One ear of a drawer's sheet-metal safety door is clamped to a lug by this hand-turned fastener. Distances along the axis are from the ear's inner face, positive toward the lug.

- Ear: 1.5 mm thick, with a 4.5 mm hole.
- Lug: lies directly against the ear. Its M4 thread runs from 2.1 to 5 mm.
- Case wall: at 11 mm; the drawer slides past it.
- Door panel: a flat face 9 mm behind the axis, on the side where the fingers work.
- Tray: 17 mm below the axis.
- Tightened by hand, without tools, to about 0.3 N m (estimate). The door weighs about 0.1 kg, so the joint only has to resist knocks.
- Wiped with 70% ethanol.
- One per machine, 1,000 a year.

The part has to be gripped by hand, clamp 1.5 mm of sheet and withstand ethanol. It is round throughout, so it is turned in one piece from stainless 303, a free-cutting grade.

The head is 14 mm across and 5 mm high. Its rim stays 2 mm from the door panel, and 0.3 N m needs 300 / 14 = 21 N from each of two fingers. At a friction of about 0.3 between skin and steel, the fingers would have to pinch a smooth rim with 21 / 0.3 = 70 N, more than many hands can give. So the rim has a straight knurl of 0.8 mm pitch, 14 mm across when finished, made on the same lathe. Its 55 grooves are 0.3 mm deep. The skin sinks into them, which about doubles the grip (estimate), and a pinch of 21 / 0.6 = 35 N is enough.

Under the head, an 8 mm collar, 0.8 mm high, bears on the ear round its 4.5 mm hole. The whole head would bear at a larger radius, and more of the hand's torque would be lost in friction there.

The M4 thread is 6 mm long. It passes through the lug's full thread, ends 1 mm beyond it and stays 5 mm from the case wall. Both ends have a 0.4 mm chamfer, which starts the thread easily and takes the sharp edge off the head's outer end. The head's edge toward the ear has the same 0.4 mm chamfer, as fingertips press on it too and a sharp edge would bite. The knurl runs out in the head's two chamfers.

The part in build123d (millimetres):

```python
"""Door knob; z = 0 is the ear's inner face, and z points away from the lug, so the thread lies at negative z."""

from build123d import *

DOOR_KNOB = (4, 6, 8, 0.8, 14, 5)
KNURL = (55, 0.3)  # grooves round the rim, 0.8 apart, and their depth
ON = (Align.CENTER, Align.CENTER, Align.MIN)


def rounds(*steps, z=0, mode=Mode.ADD):
    """Cylinders of (diameter, length), one on the other from z upward."""
    for d, length in steps:
        with Locations((0, 0, z)):
            Cylinder(d / 2, length, align=ON, mode=mode)
        z += length


size = DOOR_KNOB

d, length, collar, neck, head, high = size
with BuildPart() as screw:
    rounds((d, length), (collar, neck), (head, high), z=-length)
    rims = screw.edges().filter_by(GeomType.CIRCLE)
    chamfer([rims.sort_by(Axis.Z)[0], *rims.sort_by(SortBy.LENGTH)[-2:]], 0.4)  # the thread's end and both edges of the head
    grooves, deep = KNURL
    with BuildSketch(Plane.XY.offset(neck)):
        with PolarLocations(0, grooves, start_angle=180 / grooves):
            Polygon((head / 2 - deep, 0), (head / 2 + 0.1, -deep - 0.1), (head / 2 + 0.1, deep + 0.1), align=None)
    extrude(amount=high, mode=Mode.SUBTRACT)

result = screw.part
```
